Design the removable cover of a small control box that rides on a welding manipulator's carriage.

- Datum: the middle of the box floor's underside; x runs along the box.
- The base has a floor and two end walls, 252 mm over the ends and 81 mm wide. Top and both long sides are open.
- Lips on the end walls finish at 93.5 mm and have M3 nuts at x ±116, y ±32.
- A 60 mm fan with a 54 mm opening sits in the end wall at x -126. Its air must pass through the cover on the -y side.
- Three cables leave on the +y side through a rubber grommet at x 54. Between its lips it is 44 mm wide and 62 mm high, and it stands beside the box floor on the carriage's flat roof, which is level with the datum. The cover must come off with these cables in place.
- Spatter, dust and knocks. 120 a year.

Top and two long sides are missing, so one U-shaped sheet closes the box. DC01 at 1.5 mm folds cleanly to a 1 mm inside radius; it is laser-cut, bent twice and painted.

The hood is 252 mm long and 83 mm wide inside, 1 mm clear of the base on each side. Its top rests on the lips at 93.5 mm. The sides end 0.5 mm above the datum, so the screws seat the top and not the edges. Four 3.4 mm holes meet the M3 nuts.

Nine slots of 4 x 64 mm in the -y side give about 2,290 mm² of opening, the same as the fan's 54 mm hole. Narrow slots keep out larger spatter.

For the cables, a notch 44 mm wide runs from the lower edge up to 62 mm. The hood lifts straight off and leaves grommet and cables where they are.

The part in CadQuery (millimetres):

```python
"""Box hood."""

import cadquery as cq

CLEAR = {3: 3.4, 4: 4.5, 5: 5.5, 6: 6.6, 8: 9, 10: 11, 12: 13.5}  # ISO 273 medium

CASE_T = 1.5
CASE_R = 1
BOX = (252, 86, 95)
BOX_AT = (-54, -53)
BOX_VENTS = [-40 + 12 * (k - 4) for k in range(9)]
BOX_NOTCH = (44, 62)

vents = (
    cq.Workplane("XZ")
    .workplane(offset=BOX[1] / 2 - CASE_T)
    .pushPoints([(x, 45) for x in BOX_VENTS])
    .rect(4, 64)
    .extrude(CASE_T)
    .edges("|Y")
    .fillet(1.5)
)

notch = (
    cq.Workplane("XY", origin=(-BOX_AT[0], BOX[1] / 2, 0))
    .box(BOX_NOTCH[0], 2 * CASE_T, BOX_NOTCH[1], centered=(True, True, False))
)

hood = (
    cq.Workplane("XY", origin=(0, 0, 0.5))
    .box(BOX[0], BOX[1], BOX[2] - 0.5, centered=(True, True, False))
    .edges("|X and >Z")
    .fillet(CASE_R + CASE_T)
    .faces("<Z or <X or >X")
    .shell(-CASE_T)
    .cut(vents)
    .cut(notch)
    .faces(">Z")
    .workplane(origin=(0, 0, BOX[2]))
    .rarray(BOX[0] - 20, BOX[1] - 22, 2, 2)
    .hole(CLEAR[3])
)

result = hood
```
